Behind the electrical contacts of a robot tool changer is a small wiring room, which a fitter must be able to open. This part closes it; 600 a year are needed.
- It lies in a recess of the aluminium housing, 48 x 50 mm with 5.5 mm corner radii and 2.8 mm deep.
- The opening below is 42 x 32 mm, centred in the recess.
- A rubber gasket of the recess's outline lies between. It must end up squeezed from 1 mm to 0.8 mm.
- M3 threads are at x = ±16.5 and y = ±20.5 mm from the centre.
- Apart from screw heads, nothing may stand out of the recess.
- Coolant splash, -35 to 80 °C, no other load.

Of the 2.8 mm recess the squeezed gasket takes 0.8, so a 2 mm sheet ends flush. Flush is also how the fitter knows that the gasket is tight enough, with no torque to measure. Using the full 2 mm keeps the lid as stiff as the space allows between screws that are 33 and 41 mm apart.

A flat plate with four holes is a laser job from stock sheet. 5052-H32 is a common sheet alloy that resists coolant, and it is anodised to match the housing.

The outline is 47.6 x 49.6 mm. The 0.2 mm of play on each side lets it drop in after anodising and still covers the gasket. The holes are 3.4 mm for M3. The plate is symmetrical, so it fits either way up.

CAD program (CadQuery, mm):

```python
"""Signal lid."""

import cadquery as cq

CLEAR = {2.5: 2.7, 3: 3.4, 4: 4.5, 5: 5.5, 6: 6.6}
length, width, corner, depth = 48, 50, 5.5, 2
LID_SCREWS, LID_GAP = [(x, y) for x in (-16.5, 16.5) for y in (-20.5, 20.5)], 0.4

result = (
    cq.Workplane("XY")
    .rect(length - LID_GAP, width - LID_GAP)
    .extrude(-depth)
    .edges("|Z")
    .fillet(corner - LID_GAP / 2)
    .faces(">Z")
    .workplane(origin=(0, 0, 0))
    .pushPoints(LID_SCREWS)
    .hole(CLEAR[3])
)
```
